A saw's crosscut carriage, 250 mm long, runs on one straight rail beside the table. Measure from the middle of the rail's length, width and height; y runs along it.

- Four rollers turn on upright axes, two on each side, 180 mm apart across the rail and 184 mm along it. Their rims are centred at z = 0 and are 41.9 mm across, with a 3 mm flat and 45 degree flanks, 10 mm thick in all.
- 150 N on the carriage's overhanging edge, 280 mm from the rail's centreline, presses one pair down with 360 N and lifts the other with 210 N, taken where the rims bear on the rail.
- Brackets meet the underside at z = −10. Their M6 hexagon bolts stand at x = ±30, y = −305, −231, 151 and 225, heads in the rail.
- An M8 screw and square nut on the centreline stop the carriage at each end, at y = ±492. They must be removable from above.
- The carriage's underside passes at z = 13 and its cheeks at x = ±78.
- Dusty and unheated; 1,500 a year.

The section is the same from end to end, and 1,500 rails a year pay for a die, so this is an aluminium 6063-T6 extrusion, sawn to 1,020 mm and anodised.

One pair of rollers lifts while the other presses, so each side has a V-groove with 45 degree flanks that holds a rim both ways. The grooves' floors are 137 mm apart, which leaves about half a millimetre before the rims, so the rollers bear on their flanks.

The rail is 150 mm wide and 20 mm high, hollow, with skins of 2.3 and 2.6 mm. It overhangs its last bracket by 285 mm. Even the full 360 N at that end gives 103 Nm on a section modulus of about 5,600 mm³, or 18 MPa.

Two T-slots below take the M6 heads, so the rail needs no drilled holes. A wider one on top takes the M8 square nuts. The top also has 14 shallow flutes.

The model, in CadQuery:

```python
"""Guide rail."""

import cadquery as cq

LIP = 2.2
GUIDE_BOLTS = (-30, 30)
GUIDE_L = 1020
GUIDE_W = 150
GUIDE_H = 20


def bar(*corners):
    """A polygon in XZ, drawn out over the length of the rail."""
    return cq.Workplane("XZ").polyline(corners).close().extrude(GUIDE_L / 2, both=True)


def t_slot(m=6):
    """Slot for the head of an ISO 4017 bolt; its mouth lies at the origin and it goes down."""
    mouth = m / 2 + 0.3
    head = HEX[m][0] / 2 + 0.3
    floor = -LIP - HEX[m][1] - 1.5
    return bar((-mouth, 0), (-mouth, -LIP), (-head, -LIP), (-head, floor), (head, floor), (head, -LIP), (mouth, -LIP), (mouth, 0))


HEX = {5: (8, 3.5, 4.7), 6: (10, 4, 5.2), 8: (13, 5.3, 6.8), 10: (16, 6.4, 8.4), 12: (18, 7.5, 10.8), 16: (24, 10, 8)}  # across flats, head, nut

w, h, slot = GUIDE_W / 2, GUIDE_H / 2, GUIDE_BOLTS[1]

flutes = (
    cq.Workplane("XZ")
    .pushPoints([(x, h) for x in range(14, 70, 9)])
    .rect(1.2, 0.8)
    .extrude(GUIDE_L / 2, both=True)
)

rail = (
    bar((0, -h), (w, -h), (w, -7.5), (w - 6.5, -1), (w - 6.5, 1), (w, 7.5), (w, h), (0, h))
    .cut(bar((slot + 7.6, 2.3 - h), (w - 3.5, 2.3 - h), (w - 9, -2), (w - 9, 2), (w - 3.7, h - 2.6), (slot + 7.6, h - 2.6)))
    .cut(bar((1.2, 2.3 - h), (slot - 7.6, 2.3 - h), (slot - 7.6, 0), (slot + 5.2, 0), (slot + 5.2, h - 2.6), (9.2, h - 2.6), (9.2, -1.2), (1.2, -1.2)))
    .cut(t_slot().rotate((0, 0, 0), (0, 1, 0), 180).translate((slot, 0, -h)))
    .cut(flutes)
    .mirror("YZ", union=True)
    .cut(t_slot(8).translate((0, 0, h)))
)

result = rail
```
